Beneath a Ø33 opening in a pump's deck sits a wiring board, and this part must carry it and keep solvent drips and fingers off it. With the opening's centre as datum, four spacers with M5 threads come down on a 69.6 mm square to 17 mm below the chassis plate; the board is 80 x 60 mm, with 3.2 mm holes at 70 x 50 mm, and lies centred underneath with room for its components. The housing's front wall is 43 mm ahead of the centre and drive posts stand 54 mm to either side; drips should leave at the front, clear of the board. 300 a year.

A shallow pan with one open side both shields the board and steers the drips. It is laser-cut and folded from 1.5 mm 5052 aluminium, which bends without cracking, and is anodised.

The floor is 92 wide, 6 mm past the board on each side and 8 mm clear of the posts. Lips 10 high close the left, right and back. The front edge is open, 41 mm ahead of the centre, so drips fall 11 mm beyond the board and 2 mm short of the wall.

The back lip is 85 wide, which leaves small gaps at the rear corners for folding. A drip that finds one still falls outside the board.

Four 5.5 mm holes take the spacers' screws. Four 4.2 mm holes at 70 x 50 are for press-in standoffs with closed ends, so no open hole leads down to the board.

CAD program (CadQuery, mm):

```python
"""Board tray. The board hangs under it on blind standoffs. What drips through the deck's open hole runs off at the front wall, away from the wiring."""

import cadquery as cq

M2_5, M3, M4, M5 = (2.5, 0.45), (3, 0.5), (4, 0.7), (5, 0.8)
CLEAR = {M2_5: 2.9, M3: 3.4, M4: 4.5, M5: 5.5}
CENTRE_SQUARE = 69.6
TRAY_W, TRAY_D, TRAY_T, TRAY_LIP, TRAY_BACK_W = 92, 82, 1.5, 10, 85
STANDOFF_D = 4.2
BOARD_HOLES = (70, 50)


def folded(width, depth, centered, bends, t):
    """Sheet folded up at the bends, width by depth over its outer faces; the inside radius is t."""
    walls = 2 if centered[1] else 1
    if centered[1]:
        inner_width, inner_depth = width - walls * t, depth
    else:
        inner_width, inner_depth = width, depth - walls * t
    outer = cq.Workplane("XY").box(width, depth, TRAY_LIP, centered=centered).edges(bends).fillet(2 * t)
    inner = (
        cq.Workplane("XY", origin=(0, 0, t))
        .box(inner_width, inner_depth, TRAY_LIP, centered=centered)
        .edges(bends)
        .fillet(t)
    )
    return outer.cut(inner)


x = TRAY_W / 2
sides = folded(TRAY_W, TRAY_D, (True, True, False), "|Y and <Z", TRAY_T)
# Despite its name, this is the back lip with its floor, at +Y; the tray's open front edge is at -Y.
front = folded(TRAY_BACK_W, x, (True, False, False), "|X and >Y and <Z", TRAY_T)

result = (
    sides.union(front)
    .copyWorkplane(cq.Workplane("XY", origin=(0, 0, TRAY_T)))
    .rarray(CENTRE_SQUARE, CENTRE_SQUARE, 2, 2)
    .hole(CLEAR[M5])
    .copyWorkplane(cq.Workplane("XY", origin=(0, 0, TRAY_T)))
    .rarray(*BOARD_HOLES, 2, 2)
    .hole(STANDOFF_D)
)
```
